Two of these sandwich a heating element, one on each face, and I'd like them identical. The element is two film-wrapped columns centred at x = ±8, with hot faces 7 wide from y = -31 to 31. The film runs on to y = ±35, where bare live metal begins at one end, and 4 mm of creepage must be kept there. On one side, disc springs push with their 18 mm rims round (0, ±15), 190 N each, and the force has to spread over the columns. On the other side the part carries about 40 W into a flat aluminium wall. Posts 6 mm in diameter pass through at (0, ±15), and the pocket is 26 mm wide. The film is 0.15 mm thick and easily cut. Temperatures reach 190 °C. Allow for 4,000 a year.

Heat on one side and bending on the other both point to a solid aluminium plate. I use 3.04 mm 5052-H32 sheet, laser-cut, with no tool.

The load is 380 N over 61 mm, or 6.2 N/mm. If each spring acted on a line through its post, the 15.5 mm overhang would give 6.2 x 15.5² / 2 = 745 N mm. The section there, less the hole, is 19.2 mm wide, so the stress is about 25 MPa, far below yield. In fact the 18 mm spring rims reach out over the columns, which makes it less.

The plate is 25.6 mm wide, with 0.2 a side in the pocket, and 61 long. At 62, the full length of the hot faces, it would stop 4 mm short of the film's ends when all is centred. That misses the creepage: the plate can slide 0.2 on its posts and the columns 0.2 the other way in the pocket, which leaves 3.6 mm. Taking 0.5 off each end keeps 4.5 - 0.4 = 4.1 mm, and costs the hot faces less than 2% of their contact. Holes of 6.4 clear the posts. Corners are rounded by 1 mm and the piece is tumbled, because one burr would go through the film.

CAD program (CadQuery, mm):

```python
"""Pressure plate. One spreads the springs' force; the other leads the heat into the aluminium wall, its heat paste not drawn"""

import cadquery as cq

ELEMENT_Y, ELEMENT_SCREW_PITCH = 33, 30
ELEMENT_SCREWS = [(0, ELEMENT_Y + s * ELEMENT_SCREW_PITCH / 2) for s in (-1, 1)]
STONE_L = 30
STONE_STEP = 32
PLAY = 0.2
PLATE_T, PLATE_R = 3.04, 1
LIVE_L = STONE_STEP + STONE_L
PLATE_L = LIVE_L - 1  # 0.5 less at each end keeps 4 mm of creepage when plate and element slide apart
POCKET_W = 26
BOSS_D = 6
BOSSES = [(x, y - ELEMENT_Y) for x, y in ELEMENT_SCREWS]

result = (
    cq.Workplane("XY")
    .rect(POCKET_W - 2 * PLAY, PLATE_L)
    .extrude(PLATE_T)
    .edges("|Z")
    .fillet(PLATE_R)
    .faces(">Z")
    .workplane(origin=(0, 0, PLATE_T))
    .pushPoints(BOSSES)
    .hole(BOSS_D + 2 * PLAY)
)
```
